We need the strip that closes the long side of a wheeled robot's base near the floor and takes knocks from shoes and trolleys. Two per robot, 200 a year.

Datum: the robot's middle, heights from the floor.
- It sits on a steel chassis plate, top face at 42 mm, edge 324 mm from the middle. M4 threads lie 306 mm out, at 150 and 440 mm either side of mid-length.
- Corner blocks begin 467 mm either side of mid-length. Their outer faces stand 340 mm out; stay just behind them.
- Safety scanners look out above the strip: nothing higher than 98 mm.
- Two castors swivel on axes 253 mm out and 360 mm either side of mid-length. Each sweeps a circle of 67 mm radius, up to 80 mm high.
- A drive wheel turns at mid-length, its outer face 293 mm out. The chassis plate is open around it, 105 mm either side of mid-length.

Expect wet floors, coolant and chips.

The section is the same from end to end, so this is 1.5 mm DC01 sheet, laser-cut, with its two long corners bent, then powder coated. No tool is needed.

The channel has a 40 mm foot on the chassis plate, an outer face at 338 mm, 2 mm behind the corner blocks so that they take the first knock, and a 20 mm lip at 95 mm that stiffens the upper edge and stays under the scanners' view. Both corners have a 12 mm inner radius, which is kind to shins.

Its length is 933 mm, which leaves 0.5 mm to each corner block. Four 4.5 mm holes match the plate's threads.

The castors reach 253 + 67 = 320 mm, but the foot starts at 298 mm. Two arcs of 70 mm radius are therefore cut from it. They end at 323 mm, just short of the bend, so the outer face stays whole. At mid-length the foot's edge passes the drive wheel with 298 - 293 = 5 mm to spare, so the foot must not grow wider there.

The part in build123d (millimetres):

```python
"""Sill."""

from functools import cache
from build123d import *

CLEAR = {2.5: 2.9, 3: 3.4, 4: 4.5, 5: 5.5, 6: 6.6, 8: 9, 10: 11}
SHEET = 1.5
SEAM = 0.5  # gap between neighbouring covers
BASE_X, BASE_Y = 338, 533  # half width and half length over the covers
CORNER = 68
PROUD = 2
CORNER_Y = BASE_Y + PROUD - CORNER
CHASSIS_Z = 42
SLOT_LOW = 95
BUMPER_R, BUMPER_FOOT, BUMPER_LIP = 12, 40, 20
SILL_SCREWS = [(BASE_X - 32, y) for y in (-440, -150, 150, 440)]
CASTORS = [(i * 253, j * 360) for i in (-1, 1) for j in (-1, 1)]  # as far out as they can swivel inside the sills
CASTOR_ROOM = 140


def rod(d, z0, z1, mode=Mode.ADD):
    with Locations((0, 0, (z0 + z1) / 2)):
        Cylinder(d / 2, abs(z1 - z0), mode=mode)


def bore(d, z0, z1):
    rod(d, z0, z1, Mode.SUBTRACT)


def holes(places, d, z0, z1):
    with Locations(*places):
        bore(d, z0, z1)


def outline(points, plane=Plane.XY):
    """A polygon whose corners (u, v, radius) are rounded."""
    area = sum(a[0] * b[1] - a[1] * b[0] for a, b in zip(points, points[1:] + points[:1]))
    with BuildSketch(plane) as shape:
        Polygon(*[p[:2] for p in (points if area > 0 else points[::-1])], align=None)
        for u, v, radius in (p for p in points if len(p) > 2):
            fillet(shape.vertices().sort_by_distance((u, v, 0))[0], radius)
    return shape.sketch


def folded(points, plane, t=SHEET):
    """The section of a bent sheet: one face runs through the points (u, v, inner radius), with the metal on the left. A negative radius bends to the right."""
    line, outer, inner = [Vector(p[0], p[1]) for p in points], [], []
    ways = [(b - a).normalized() for a, b in zip(line, line[1:])]
    for k, (at, given) in enumerate(zip(line, points)):
        a, b = ways[max(k - 1, 0)], ways[min(k, len(ways) - 1)]
        back = at + Vector(-a.Y - b.Y, a.X + b.X) * (t / (1 + a.dot(b)))
        outer.append((at.X, at.Y, *(abs(r) + t * (r > 0) for r in given[2:])))
        inner.append((back.X, back.Y, *(abs(r) + t * (r < 0) for r in given[2:])))
    return outline(outer + inner[::-1], plane)


def channel(face, plane):
    return folded([(face - BUMPER_FOOT, CHASSIS_Z), (face, CHASSIS_Z, BUMPER_R), (face, SLOT_LOW, BUMPER_R), (face - BUMPER_LIP, SLOT_LOW)], plane)


@cache
def make_sill():
    with BuildPart() as bar:
        extrude(channel(BASE_X, Plane.XZ), CORNER_Y - SEAM, both=True)
        holes(SILL_SCREWS, CLEAR[4], CHASSIS_Z, CHASSIS_Z + SHEET)
        holes(CASTORS, CASTOR_ROOM, CHASSIS_Z, CHASSIS_Z + SHEET)
    return bar.part


result = make_sill()
```
